An incubator's fold-down door also serves as a shelf for its tray. On the right, one part links the door's steel panel, the arm that holds the door level, and the rollers. 1,200 a year.

Datum: x from the door's middle, h up the door from the hinge axis, t from the panel's inner face.

- Panel: M6 screws at x 430, h 55, 215, 395. Window edge at x 370.
- Level-holding arm: flat against x 453, M6 at h 37 and 155, t 7.5. It passes 80 Nm.
- Press-in ball units, body 24 × 11.5 mm, flange 31 mm: x 400, h 120, 220, 325. Up to 250 N in all, with a user leaning on the tray.
- Tray stop: M5 at x 400, h 359.
- Ramp: M4 at x 400, h 76, 91.
- Side lip: M4 at x 444.5, h 175, 245, 315.
- Flanges, ramp and lip share one plane. Ethanol, condensation.

All these fittings sit on one flat face or one edge, so a length of flat bar, sawn and drilled, is enough. Aluminium 6063-T6 taps well, and black anodising stands the wet.

The 70 × 15 mm section follows from its neighbours. The outer edge must lie at x 453 for the arm. The inner edge, at 383, supports the whole ball flange, which reaches 384.5, and clears the window. The 15 mm thickness takes the 11.5 mm ball bodies and puts the arm's screws in mid-thickness, with 4.5 mm of metal on each side.

The arm's screws are 118 mm apart, so 80 Nm puts about 680 N across each. They get threads 14 mm deep in the edge.

The ball seats are reamed to 23.9 mm for a press fit in the 24 mm bodies. All holes in the face go right through, so chips fall out and taps run clear. At 387 mm long, from h 23 to 410, the bar extends past the outermost screws at both ends.

The part in OpenSCAD (millimetres):

```openscad
// Right rail, as it stands with the door shut. From the brief's datum: x = x, y = t - 4, z = h + 85.

$fn = 96;

THROW = 12.5;
TRAY = [850, 470];
GUIDE_W = 12;
GUIDE_X = TRAY[0] / 2 + 0.5 + GUIDE_W / 2;
PAN_Y = -4;
RAIL_X = 418;
RAIL_W = 70;
RAIL_T = 15;
RAIL_Z = [108, 495];
RAIL_SCREW_X = 430;
RAIL_SCREW_Z = [140, 300, 480];
BALL_X = 400;
BALL_Z = [205, 305, 410];
STOP_PIN_Z = 444;
BALL_SEAT = 23.9;
RAMP_Z = 110;
RAMP_SCREWS = [51, 66];
LIP_X = GUIDE_X + THROW + 0.5;
LIP_Z = 330;
LIP_SCREWS = [-70, 0, 70];
SECTOR_SCREW_Z = [122, 240];
eps = 0.01;

// The plane of (y, z) at x.
module across(x) {
    translate([x, 0, 0]) rotate([90, 0, 90]) children();
}

// The plane of (x, z) at y.
module upright(y) {
    translate([0, y, 0]) rotate([90, 0, 0]) children();
}

// Holes that reach depth to both sides of the plane.
module holes(spots, d, depth = 5) {
    for (p = spots)
        translate(p) cylinder(d = d, h = 2 * depth, center = true);
}

difference() {
    translate([RAIL_X - RAIL_W / 2, PAN_Y, RAIL_Z[0]])
        cube([RAIL_W, RAIL_T, RAIL_Z[1] - RAIL_Z[0]]);

    upright(PAN_Y + RAIL_T) {
        holes([for (z = RAIL_SCREW_Z) [RAIL_SCREW_X, z]], 6, RAIL_T + eps);
        holes([[BALL_X, STOP_PIN_Z]], 5, RAIL_T + eps);
        holes([for (z = BALL_Z) [BALL_X, z]], BALL_SEAT, RAIL_T + eps);
        holes([for (z = LIP_SCREWS) [LIP_X, LIP_Z + z]], 4, RAIL_T + eps);
        holes([for (z = RAMP_SCREWS) [BALL_X, RAMP_Z + z]], 4, RAIL_T + eps);
    }

    across(RAIL_X + RAIL_W / 2)
        holes([for (z = SECTOR_SCREW_Z) [PAN_Y + RAIL_T / 2, z]], 6, 14);
}
```
